Stacked 35 mm high, these sheets form the stator of a slow outer-rotor motor with 30 magnets, 27 coils and a speed of 200 rpm. From the motor's axis, the magnets' inner faces lie at 63.1 mm radius. The carrier inside is 75.9 mm across, with a slot 4.2 mm wide whose floor is at 36 mm radius. Each coil has 58 turns of 0.6 mm wire round one tooth. Three position sensors, 4 mm wide and 1.5 mm thick, must lie within the stator's outline, one in line with the slot and one 40 degrees to each side. The motor gives 24 Nm at peak, and 14,000 sheets are needed a year.

With 15 pole pairs at 200 rpm the field alternates at only 50 Hz, so 0.5 mm sheet is thin enough; 0.35 mm would need 100 sheets a stack. At 14,000 a year they are laser-cut, which needs no die.

The 125 mm outside leaves a 0.6 mm air gap. Teeth are 6.5 mm wide, and the ring behind the slots is 6 mm, ample since it carries half a tooth's flux. Slots run from 44 to 59.5 mm radius to hold the wire, then close to mouths 2.5 mm wide, so that the tooth tips gather flux from the magnets.

A tab, 4 mm wide and 1.8 mm high, enters the carrier's slot and lines up the stack. Three notches, 4.2 mm wide and 1.7 mm deep, sink the sensors just below the rim. Every sheet has them, so there is only one pattern.

The part in CadQuery (millimetres):

```python
"""Lamination."""

from math import cos, radians, tan
import cadquery as cq

TEETH = 27
STATOR_D, STATOR_BORE, SLOT_ROOT_R, SLOT_TOP_R = 125, 76, 44, 59.5
TOOTH_W, SHOE_T, SLOT_MOUTH = 6.5, 2, 2.5
SHEET_T = 0.5
TOOTH_PITCH = 360 / TEETH
STACK_TAB_W, STACK_TAB_H = 4, 1.8
HALL_AT = [-3 * TOOTH_PITCH, 0, 3 * TOOTH_PITCH]  # 120 electrical degrees apart
HALL_NOTCH_W = 4.2
HALL_NOTCH_DEPTH = 1.7


def slot_half_width(x):
    half = radians(TOOTH_PITCH / 2)
    return x * tan(half) - TOOTH_W / 2 / cos(half)


def mirrored(side):
    """An outline that is symmetric about X, from its one side."""
    return [(x, -y) for x, y in side] + side[::-1]


SLOT = mirrored([(SLOT_ROOT_R, slot_half_width(SLOT_ROOT_R)), (SLOT_TOP_R, slot_half_width(SLOT_TOP_R)), (STATOR_D / 2 - SHOE_T, SLOT_MOUTH / 2), (STATOR_D / 2 + 1, SLOT_MOUTH / 2)])

stack_tab = (
    cq.Workplane("XY")
    .box(STACK_TAB_H + 1, STACK_TAB_W, SHEET_T, centered=(False, True, False))
    .translate((STATOR_BORE / 2 - STACK_TAB_H, 0, 0))
)
slot = cq.Workplane("XY").polyline(SLOT).close().extrude(SHEET_T)
hall_notch = (
    cq.Workplane("XY")
    .box(2 * HALL_NOTCH_DEPTH, HALL_NOTCH_W, SHEET_T, centered=(True, True, False))
    .translate((STATOR_D / 2, 0, 0))
)

lamination = (
    cq.Workplane("XY")
    .circle(STATOR_D / 2)
    .circle(STATOR_BORE / 2)
    .extrude(SHEET_T)
    .union(stack_tab)
    .polarArray(0, TOOTH_PITCH / 2, 360, TEETH)
    .eachpoint(lambda loc: slot.val().moved(loc), combine="cut")
)
for angle in HALL_AT:
    lamination = lamination.cut(hall_notch.rotate((0, 0, 0), (0, 0, 1), angle))

result = lamination
```
